The sliding beam of a spraying robot runs back into a sheet steel box. This part closes the box's rear and is the beam's last stop.

Measure from the inner corner of the box's near wall and roof.

- The box is 2 mm steel, open below, 153 mm wide inside, with inside bend radii of 2 mm. The near wall is 153 mm high inside, the far one 128 mm.
- A rubber buffer 30 mm across, on the beam's tail, meets the part 98 mm from the near wall and 63 mm below the roof.
- An unbraked hit brings 5.6 kN. It may happen repeatedly and must leave no dent.
- The part stays in the box for good.
- Mist of release agent inside and out.
- Yearly need: 30.

The buffer needs a flat wall that passes its force into the box's sides. A plain plate, 153 x 153 mm, fills the opening and is welded to the box.

Taken as a beam between the two side walls, it sees 5.6 kN x 98 x 55 / 153 = 197 N m. At 8 mm thickness the section modulus is 153 x 8² / 6 = 1,632 mm³, so the stress is 121 MPa, a third of S355's yield. A 5 mm plate would reach about 310 MPa, too near yield for repeated hits.

The corners are rounded 2.5 mm, so that they clear the 2 mm bends and the plate lies against walls and roof. It is laser-cut without holes, tumbled, and powder coated with the box after welding.

CAD program (FreeCAD, mm):

```python
"""Tail end. Its origin is the lower corner at the near wall, on the face away from the buffer; y runs to the far wall and z up to the roof."""

import FreeCAD as App
import Part
from FreeCAD import Vector


class Span:
    """The box that a piece fills in the robot. The piece's own origin is its low corner."""

    def __init__(self, x0, x1, y0, y1, z0, z1):
        self.x0, self.x1 = x0, x1
        self.y0, self.y1 = y0, y1
        self.z0, self.z1 = z0, z1

    @property
    def size(self):
        return Vector(self.x1 - self.x0, self.y1 - self.y0, self.z1 - self.z0)


SHEET = 2  # covers; the inside bend radius is one thickness
BLOCK_H = 30
SEAT = 1
SHIM = 1
X_STROKE = 630
X_HOME = 15
X_END = X_HOME + X_STROKE
X_OVERRUN = 20
X_RANGE = [X_HOME - X_OVERRUN, X_END + X_OVERRUN]
BUFFER_H = 30
FOOT = Span(-381, -21, -203, 17, 0, 20)
COLUMN = Span(-351, -221, -158, -28, FOOT.z1, 226)
PEDESTAL_PLATE = Span(-362, 0, -228, 55, COLUMN.z1, 239)
BEAM = Span(-1100, 170, -40, 40, 280, 400)
STOP_PLATE = Span(BEAM.x0 - 10, BEAM.x0, -95, BEAM.y1, BEAM.z0, BEAM.z1)
SIDE_SEAT_Y, UNDER_SEAT_Z = BEAM.y0 + SEAT, BEAM.z0 + SEAT
HOUSING_COVER = Span(-352, 0, -230, 57, 237, 405)
FLOOR = Span(-423, -12, HOUSING_COVER.y0 + SHEET, 43, PEDESTAL_PLATE.z1, UNDER_SEAT_Z - BLOCK_H - SHIM)
GUIDE_WALL = Span(FLOOR.x0, FLOOR.x1, -98, SIDE_SEAT_Y - BLOCK_H + SEAT, FLOOR.z1, HOUSING_COVER.z1 - SHEET)
FAR_WALL = Span(FLOOR.x0, 0, FLOOR.y1, HOUSING_COVER.y1 - SHEET, FLOOR.z0, BEAM.z1)
REAR_STOP = STOP_PLATE.x0 - BUFFER_H + X_RANGE[0]
TAIL_END = Span(REAR_STOP - 8, REAR_STOP, GUIDE_WALL.y0, FAR_WALL.y1, FLOOR.z1, GUIDE_WALL.z1)


end = Part.makeBox(*TAIL_END.size)
end = end.makeFillet(SHEET + 0.5, [e for e in end.Edges if e.BoundBox.XLength > 1 and e.BoundBox.YLength < 1 and e.BoundBox.ZLength < 1])

result = end
Part.show(result)
```
